The left side rail of a folding deck chair's seat frame turns on an 8 mm pin in the back rail, stands on the floor about 700 mm behind it, and holds a prop bar in three settings. From the pin, along the rail's centreline, cross bars with round-ended tenons (31.8 x 13.8 x 16 mm, long side along the rail) enter the inner face 236 mm in front and 625 mm behind; the prop bar's nose, 10 mm in radius, rests with its centre 369, 441 and 509 mm behind and 22, 22 and 18 mm above, pushes back and down with up to 600 N, and must ride out forwards when unloaded. The foot takes up to 540 N with the rail sloping at 25°, the pin's head (15 x 2 mm) mustn't stand above the inner face, 21.4 mm is free for thickness, and 1,500 a year go outdoors.

The prop bar must be held one way and released the other, so each seat is a saw-tooth notch: a ramp of 15° toward the front and a face of 75° behind. The last has a 20° ramp and a face undercut to 95°, as no tooth follows it. Roots have a 5 mm radius, which a router cutter leaves; the 10 mm nose therefore rests on the flanks.

Oiled acacia, 21 mm thick, fits the space. The depth is 48 mm. The first notch is worst: 35.1 mm remains under it, and the foot's 540 N acts on a 284 mm lever: 153 Nm, or about 36 MPa, against 75 MPa or more for clear acacia.

Outline, notches and joints are CNC-routed. The mortises are 16.5 mm deep, which leaves 0.5 mm for glue beyond the tenon and 4.5 mm of wood. A recess of 15.5 mm, 2 mm deep, takes the pin's head flush. Crowned ends and 2 mm edge radii are kind to hands.

The model, in FreeCAD:

```python
"""Left seat rail."""

from math import radians, sqrt, tan

import FreeCAD as App
import Part
from FreeCAD import Vector

RAIL_T = 21
SEAT_D = 48
SEAT_ENDS = (-282, 700)
CROWN_R, CORNER_R, EDGE_R = 55, 3, 2
OPEN_NOTCH = 14, 15, 75
LAST_NOTCH = 21, 20, 95  # deeper and undercut, since no tooth follows it
NOTCHES = OPEN_NOTCH, OPEN_NOTCH, LAST_NOTCH
NOTCH_AT, NOTCH_PITCH = 376, 72
ROOT_R = 5  # left by the cutter
FRONT_AT = -236
REAR_AT = 625  # rear stretcher
MORTISE_W, MORTISE_T, MORTISE_DEPTH = 32, 14, 16.5  # a round-ended slot
NUT_HEAD_H = 2
RECESS_D = 15.5
PIVOT_HOLE = 8.3


def rail_outline(ends, depth, notches):
    half = depth / 2
    crown = CROWN_R - sqrt(CROWN_R**2 - half**2)
    left, right = ends[0] + crown, ends[1] - crown

    # crowned ends
    left_end = Part.Arc(Vector(left, -half, 0), Vector(ends[0], 0, 0), Vector(left, half, 0))
    right_end = Part.Arc(Vector(right, half, 0), Vector(ends[1], 0, 0), Vector(right, -half, 0))
    points = [Vector(left, half, 0)]
    for number, (deep, ramp, face) in enumerate(notches):
        root_x = NOTCH_AT + number * NOTCH_PITCH
        points += [
            Vector(root_x - deep / tan(radians(ramp)), half, 0),
            Vector(root_x, half - deep, 0),
            Vector(root_x + deep / tan(radians(face)), half, 0),
        ]
    points.append(Vector(right, half, 0))
    notched_side = Part.makePolygon(points)
    plain_side = Part.LineSegment(Vector(right, -half, 0), Vector(left, -half, 0))
    return Part.Wire(
        [left_end.toShape()] + notched_side.Edges + [right_end.toShape(), plain_side.toShape()]
    )


def upright_edges(shape):
    return [e for e in shape.Edges if e.BoundBox.ZLength > RAIL_T / 2]


def mortise(x):
    r = MORTISE_T / 2
    s = MORTISE_W / 2 - r
    outline = Part.Wire([
        Part.LineSegment(Vector(x - s, -r, 0), Vector(x + s, -r, 0)).toShape(),
        Part.Arc(Vector(x + s, -r, 0), Vector(x + s + r, 0, 0), Vector(x + s, r, 0)).toShape(),
        Part.LineSegment(Vector(x + s, r, 0), Vector(x - s, r, 0)).toShape(),
        Part.Arc(Vector(x - s, r, 0), Vector(x - s - r, 0, 0), Vector(x - s, -r, 0)).toShape(),
    ])
    return Part.Face(outline).extrude(Vector(0, 0, -MORTISE_DEPTH))


body = Part.Face(rail_outline(SEAT_ENDS, SEAT_D, NOTCHES)).extrude(Vector(0, 0, -RAIL_T))
roots = [e for e in upright_edges(body) if 0 < e.CenterOfMass.y < SEAT_D / 2 - 1]
body = body.makeFillet(ROOT_R, roots)
corners = [e for e in upright_edges(body) if abs(e.CenterOfMass.y) > SEAT_D / 2 - 0.01]
body = body.makeFillet(CORNER_R, corners)
rims = [e for e in body.Edges if e.BoundBox.ZLength < RAIL_T / 2]
body = body.makeFillet(EDGE_R, rims)

for x in (FRONT_AT, REAR_AT):
    body = body.cut(mortise(x))

recess = Part.makeCylinder(RECESS_D / 2, NUT_HEAD_H, Vector(0, 0, -NUT_HEAD_H))
pivot = Part.makeCylinder(PIVOT_HOLE / 2, RAIL_T, Vector(0, 0, -RAIL_T))
result = body.cut(recess).cut(pivot)
Part.show(result)
```
